This lever closes a lens's iris when a spring pulls it. Its pivot is zero, y runs up the arm, x towards the tail of a crank on the same pivot; all in mm.

The pivot is 2.4 thick with 1.69 of length between its faces, shared with the crank, 0.8 thick. At y 36 the lever must push a 2 mm pin that runs parallel to the upright arm and slides lengthwise through it. The pin lies 2.2 to 2.8 from the lever's middle plane, on the crank's side. The swing is 14.8°, from 10.6° off upright, away from the tail, to 4.2° towards it.

A drawing spring runs from the crank's tail, at x 8, y 0, to this lever at x 7, y 21, with up to 2.2 N. It also pulls the tail's upper edge, at y 1.6, against the lever, which must stop it there. A return spring of 0.36 N hooks on at y 12.5. Dry, dusty; 12,000 a year.

Sheet steel does all of this in one piece: DC01, 0.8 mm thick, stamped, bent and blackened. With the crank it fills 1.6 of the 1.69 mm on the pivot, so both swing freely. The hole is 2.5 mm.

At y 36 a tongue 4.8 mm wide is bent square towards the pin. Its slot, 2.25 mm wide, lets the pin slide through with 0.25 mm of play when the arm is upright. At 10.6° of lean the sheet's thickness takes up most of it: 2.25 cos 10.6° − 0.8 sin 10.6° − 2 leaves 0.06 mm. The slot is open at the tip, since the pin moves 0.6 mm in and out as it swings. Prongs of 1.3 mm remain on both sides.

A wing reaches out to x 7, y 21, so the drawing spring pulls almost along y on an 8 mm arm. Both springs hook into 1 mm holes. A small bent tab, 2.4 mm wide, reaches across the crank's thickness and stops its tail. Inside bends have a radius of 0.5 mm.

CAD program (CadQuery, mm):

```python
"""Fork lever."""

import cadquery as cq

RUN = 0.1
SHEET = 0.8
BEND = 0.5
HOOK_HOLE = 1
CORNER = 0.5
LEVER_X = 19.8
LONG_ARM = 36
BOSS_R = 2.8
ARM_W = 3.2
RETURN_ARM, WING, TAB_X, TAB_W, TAB_L = 12.5, (7, 21), 5, 2.4, 1.4  # the lever's two hooks, and its tab, which lies on the crank's tail
FORK_W, FORK_SLOT, TIP_X = 4.8, (1.3, 2.25), 16.4  # the slot: depth to the middle of its round end, width
RIVET_SHOULDER = 2.4


def strap(path, width, thickness=SHEET, bend=BEND):
    """A bent tongue along a middle line in the XZ plane, the corners of its tip rounded."""
    (root, middle), (end, _), (_, tip) = path
    bottom, top = middle - thickness / 2, middle + thickness / 2
    inner, outer = end - thickness / 2, end + thickness / 2
    return (
        cq.Workplane("XZ")
        .polyline([(root, bottom), (inner, bottom), (inner, tip), (outer, tip), (outer, top), (root, top)])
        .close()
        .extrude(width / 2, both=True)
        .edges("|Y").edges(cq.selectors.NearestToPointSelector((inner, 0, bottom))).fillet(bend)
        .edges("|Y").edges(cq.selectors.NearestToPointSelector((outer, 0, top))).fillet(bend + thickness)
        .faces("<Z").edges("|X").fillet(CORNER)
    )


FORK_ROOT, TAB_ROOT = LONG_ARM - 3, TAB_X - 1.5
FORK_PATH = [(FORK_ROOT, SHEET / 2), (LONG_ARM, SHEET / 2), (LONG_ARM, TIP_X - LEVER_X + SHEET / 2)]
TAB_PATH = [(TAB_ROOT, SHEET / 2), (TAB_X, SHEET / 2), (TAB_X, -TAB_L)]
TAB_Y = (ARM_W + TAB_W) / 2


def lever_plate():
    """The flat of the fork lever: boss, stem, a wing for the drawing spring, and the roots of fork and tab."""
    boss = cq.Workplane("XY").circle(BOSS_R).extrude(SHEET)
    stem = (
        cq.Workplane("XY")
        .polyline([
            (ARM_W / 2, 0), (ARM_W / 2, FORK_ROOT - 3), (FORK_W / 2, FORK_ROOT),
            (-FORK_W / 2, FORK_ROOT), (-ARM_W / 2, FORK_ROOT - 3), (-ARM_W / 2, 0),
        ])
        .close()
        .extrude(SHEET)
    )
    wing = (
        cq.Workplane("XY")
        .moveTo(0, WING[1] - ARM_W / 2)
        .lineTo(WING[0], WING[1] - ARM_W / 2)
        .threePointArc((WING[0] + ARM_W / 2, WING[1]), (WING[0], WING[1] + ARM_W / 2))
        .lineTo(0, WING[1] + ARM_W / 2)
        .close()
        .extrude(SHEET)
    )
    tab_root = cq.Workplane("XY").center(TAB_ROOT / 2, TAB_Y).rect(TAB_ROOT, TAB_W).extrude(SHEET)
    corners = cq.selectors.BoxSelector((ARM_W / 2 - 0.1, 1, -1), (ARM_W / 2 + 0.1, FORK_ROOT - 4, SHEET + 1))
    rivet_hole = cq.Workplane("XY").circle((RIVET_SHOULDER + RUN) / 2).extrude(SHEET)
    hook_holes = cq.Workplane("XY").pushPoints([(0, RETURN_ARM), WING]).circle(HOOK_HOLE / 2).extrude(SHEET)
    return (
        boss.union(stem).union(wing).union(tab_root)
        .edges("|Z").edges(corners).fillet(CORNER)
        .cut(rivet_hole)
        .cut(hook_holes)
    )


fork_slot = (
    cq.Workplane("XZ", origin=(0, LONG_ARM, FORK_PATH[-1][1]))
    .slot2D(2 * FORK_SLOT[0] + FORK_SLOT[1], FORK_SLOT[1], 90)
    .extrude(SHEET, both=True)
)

result = (
    lever_plate()
    .union(strap(FORK_PATH, FORK_W).rotate((0, 0, 0), (0, 0, 1), 90))
    .union(strap(TAB_PATH, TAB_W).translate((0, TAB_Y, 0)))
    .cut(fork_slot)
)
```
